Each boom hinge on this sprayer has two of these plates, one on each tube, ahead of the tubes. Together they are the stop for the open wing, and they hold the spring that keeps it open. The datum is the hinge pin's axis, at the tube's mid-height.

- Tube's front face: 47.5 mm ahead of the pin.
- Four M8 bolts clamp the plate to the tube, 27.5 and 102.5 mm along from the pin and 17 mm up and down.
- With the wing open, the two plates' ends meet in line with the pin.
- The spring hooks onto an upright M8 bolt, 53 mm along and 68 mm ahead of the pin. It pulls at a height of 77 mm: along the boom while the wing is open, then ever more back across the tube as the wing folds, with up to 340 N as it crosses over the pin.
- 4,800 a year, for left and right ends alike; outdoors.

At 4,800 a year I want one plate for all four places, so it is symmetrical end to end. It is 130 mm long, with the clamp holes 27.5 mm from either end and two 8.5 mm spring-bolt holes, of which only one is used.

It is an angle of 4 mm S235, laser-cut, folded once and powder-coated. The upright leaf lies on the tube and runs from 34 mm below mid-height to 56 mm above. Its square-cut end is the stop, a long edge that spreads the blow when a wing swings home.

The top turns forward into a lip that reaches 31 mm from the tube's face, under the spring bolt. With the lip at 56 mm, the spring pulls only 21 mm above it, so the M8 bolt is a short cantilever. The clamp holes are 9 mm, for easy fitting over the tube.

CAD program (FreeCAD, mm):

```python
"""Backing plate."""

import math

import FreeCAD as App
import Part
from FreeCAD import Vector

SHEET = 4
TUBE = 25
BEHIND = 35
PLATE_L, PLATE_Z, PLATE_LIP, HINGE_HOLES = 130, (-34, 56), 31, (75, 34)
SPRING_X = 53
SPRING_Y = 68

t, y, (low, top) = SHEET, BEHIND + TUBE / 2, PLATE_Z


def bend(radius):
    """Quarter arc of the bend, from the upright sheet to the lip."""
    cy, cz = y + 2 * t, top - 2 * t
    d = radius * math.sqrt(0.5)
    return Part.Arc(
        Vector(0, cy - radius, cz),
        Vector(0, cy - d, cz + d),
        Vector(0, cy, cz + radius),
    ).toShape()


# The bent sheet, with an inner bend radius of t
upright = Part.makePolygon([
    Vector(0, y + t, top - 2 * t),
    Vector(0, y + t, low),
    Vector(0, y, low),
    Vector(0, y, top - 2 * t),
])
lip = Part.makePolygon([
    Vector(0, y + 2 * t, top),
    Vector(0, y + PLATE_LIP, top),
    Vector(0, y + PLATE_LIP, top - t),
    Vector(0, y + 2 * t, top - t),
])
profile = Part.Wire(upright.Edges + [bend(2 * t)] + lip.Edges + [bend(t)])
plate = Part.Face(profile).extrude(Vector(PLATE_L, 0, 0))

# Round the free corners of the sheet
corners = []
for edge in plate.Edges:
    direction = edge.tangentAt(edge.FirstParameter)
    center = edge.CenterOfMass
    at_bottom = abs(direction.y) > 0.999 and abs(center.z - low) < 0.001
    at_lip = abs(direction.z) > 0.999 and abs(center.y - y - PLATE_LIP) < 0.001
    if at_bottom or at_lip:
        corners.append(edge)
plate = plate.makeFillet(4, corners)

# Hinge holes
holes = [
    Part.makeCylinder(
        4.5,
        t + 2,
        Vector(PLATE_L / 2 + i * HINGE_HOLES[0] / 2, y - 1, j * HINGE_HOLES[1] / 2),
        Vector(0, 1, 0),
    )
    for i in (-1, 1)
    for j in (-1, 1)
]

# Spring holes in the lip
holes += [
    Part.makeCylinder(8.5 / 2, t + 2, Vector(x, SPRING_Y, top - t - 1))
    for x in (SPRING_X, PLATE_L - SPRING_X)
]

result = plate.cut(holes)
Part.show(result)
```
